This part sits in the front of a servo motor, carries the shaft's oil seal and clamps the front bearing's outer ring. Measure z rearward from the front face of the motor's pilot.

- Flange: recess 89 mm in diameter, floor at z = 7.2, four M4 threads on a 78 mm circle at 45°. An O-ring, 68 × 1.5, lies in a step at the floor's inner edge and needs a flat face against it.
- Bearing: outer ring 68 mm, front face at z = 10, with a 0.2 mm shim (55 to 67.9 mm) on it. The bearing's bore is open to the part from the recess.
- Seal: 28 × 45 × 7, lip toward the front.
- A circlip on the shaft sweeps radius 18.5 from z = 8.5 to 10.
- Axial load 615 N forward.
- Nothing, screw heads included, may stand ahead of z = 0.
- Oil outside; 50,000 a year.

The bearing must be clamped for certain, yet the screws must not bend the part. So the spigot reaches z = 9.8 and meets the shim while the 88 mm disc, 7.17 thick, is still 0.03 mm off its seat. The screws close that gap and the seat takes the rest of their force. The 615 N is only 154 N a screw.

A380 is die-cast with its pockets and holes. Only the back, the spigot and the seal's seat are turned, because only they need accuracy. The seat is 45 mm and 7 deep, so the seal ends flush. Behind it a 1 mm lip with a 41.5 mm bore stops the seal and clears the circlip. The spigot is 67.94 mm, which centres the part in the 68 mm bearing bore.

M4 heads are 4 mm high, so their notches are 4.2 deep. Eight pockets between the screws, 4 mm deep, bring the disc outside the spigot down to about 3 mm of wall, which suits the casting.

The part in build123d (millimetres):

```python
"""Seal retainer."""

from functools import cache
from math import cos, radians, sin
from build123d import *

STOCK = 0.6  # on cast faces that are machined
CLEARANCE = {2.5: 2.9, 3: 3.4, 4: 4.5, 5: 5.5}
PILOT_L = 3
RETAINER_SEAT_AT = 4.2
BEARING_SHIM = (55, 67.9, 0.2)  # DIN 988, picked in steps of 0.02 to suit the bearing's width
CLAMP_GAP = 0.03  # left by the shim under the retainer: it closes at 1 kN a screw, and the seat takes the rest
RETAINER_D, RETAINER_T = 88, PILOT_L + RETAINER_SEAT_AT - CLAMP_GAP
RETAINER_PCD = 78
RETAINER_NOTCH_W = 10
RETAINER_NOTCH_L = 4.2
POCKET_IN_R, POCKET_OUT_R, POCKET_DEPTH, POCKET_DRAFT = 26, 41, 4, 20
POCKET_RIB_W, POCKET_LAND_W = 3, 19
SEAL_D, SEAL_W = 45, 7
SEAL_LIP_D, SEAL_LIP_T = 41.5, 1
FRONT_BEARING, FRONT_BEARING_AT = (28, 68, 18), 7  # 63/28, C = 26.7 kN
ON_FLOOR = (Align.CENTER, Align.CENTER, Align.MIN)


def polar(r, degrees):
    return r * cos(radians(degrees)), r * sin(radians(degrees))


def ring_of(r, count, first=0):
    return [polar(r, first + k * 360 / count) for k in range(count)]


RETAINER_HOLES = ring_of(RETAINER_PCD / 2, 4, 45)


def half_section(points, rounded=(), radius=1.5):
    """Half a section through the axis from (r, z) points, with the corners of the given numbers rounded."""
    with BuildSketch(Plane.XZ) as section:
        Polygon(*points, align=None)
        if rounded:
            fillet([section.vertices().sort_by_distance((*points[k], 0))[0] for k in rounded], radius)
    return section.sketch


RETAINER_END, RETAINER_SPIGOT_R = PILOT_L + FRONT_BEARING_AT - BEARING_SHIM[2], FRONT_BEARING[1] / 2 - 0.03
RETAINER_BACK = [(RETAINER_SPIGOT_R - 0.3, RETAINER_END), (RETAINER_SPIGOT_R, RETAINER_END - 0.3), (RETAINER_SPIGOT_R, RETAINER_T), (RETAINER_D / 2 + 1, RETAINER_T)]
SEAL_SEAT = [(SEAL_D / 2 + 0.3, 0), (SEAL_D / 2, 0.8), (SEAL_D / 2, SEAL_W), (SEAL_LIP_D / 2 - 1, SEAL_W)]


@cache
def retainer_casting():
    back, end, lip = RETAINER_T + STOCK, RETAINER_END + STOCK, SEAL_W + SEAL_LIP_T
    seat, ring = SEAL_D / 2 - STOCK / 2, FRONT_BEARING[1] / 2
    with BuildPart() as casting:
        revolve(half_section([(seat, 0), (RETAINER_D / 2 - 0.3, 0), (RETAINER_D / 2, back), (ring + STOCK, back), (ring + STOCK - 0.2, end), (ring - 3.4, end), (ring - 3.8, lip),
                              (SEAL_LIP_D / 2, lip), (SEAL_LIP_D / 2 + 0.15, SEAL_W - STOCK), (seat - 0.45, SEAL_W - STOCK)], rounded=(1, 3, 6, 9), radius=0.6), Axis.Z)
        # Eight pockets, in pairs between the screws
        with BuildSketch() as pockets:
            Circle(POCKET_OUT_R)
            Circle(POCKET_IN_R, mode=Mode.SUBTRACT)
            for angle, width in ((0, POCKET_RIB_W), (90, POCKET_RIB_W), (45, POCKET_LAND_W), (135, POCKET_LAND_W)):
                Rectangle(RETAINER_D, width, rotation=angle, mode=Mode.SUBTRACT)
            fillet(pockets.vertices(), 2.5)
        extrude(amount=POCKET_DEPTH, taper=POCKET_DRAFT, mode=Mode.SUBTRACT)
        fillet(casting.edges().filter_by_position(Axis.Z, POCKET_DEPTH - 0.01, POCKET_DEPTH + 0.01), 0.9)
        fillet([e for e in casting.edges().filter_by_position(Axis.Z, -0.01, 0.01) if POCKET_IN_R - 1 < (e @ 0.5).length < POCKET_OUT_R + 1], 0.6)
        # Notches for the screw heads, open to the rim
        with BuildSketch():
            with PolarLocations(RETAINER_PCD / 2 + RETAINER_NOTCH_W / 2, 4, 45):
                SlotCenterToCenter(RETAINER_NOTCH_W, RETAINER_NOTCH_W)
        extrude(amount=RETAINER_NOTCH_L, taper=6, mode=Mode.SUBTRACT)
        with Locations(*[(x, y, RETAINER_NOTCH_L) for x, y in RETAINER_HOLES]):
            Cone(CLEARANCE[4] / 2 + 0.3, CLEARANCE[4] / 2, back - RETAINER_NOTCH_L, align=ON_FLOOR, mode=Mode.SUBTRACT)
    return casting.part


with BuildPart() as retainer:
    add(retainer_casting())
    revolve(half_section([(0, 0), *SEAL_SEAT, (0, SEAL_W)]), Axis.Z, mode=Mode.SUBTRACT)
    revolve(half_section([(0, RETAINER_END), *RETAINER_BACK, (RETAINER_D / 2 + 1, RETAINER_END + 1), (0, RETAINER_END + 1)]), Axis.Z, mode=Mode.SUBTRACT)

result = retainer.part
```
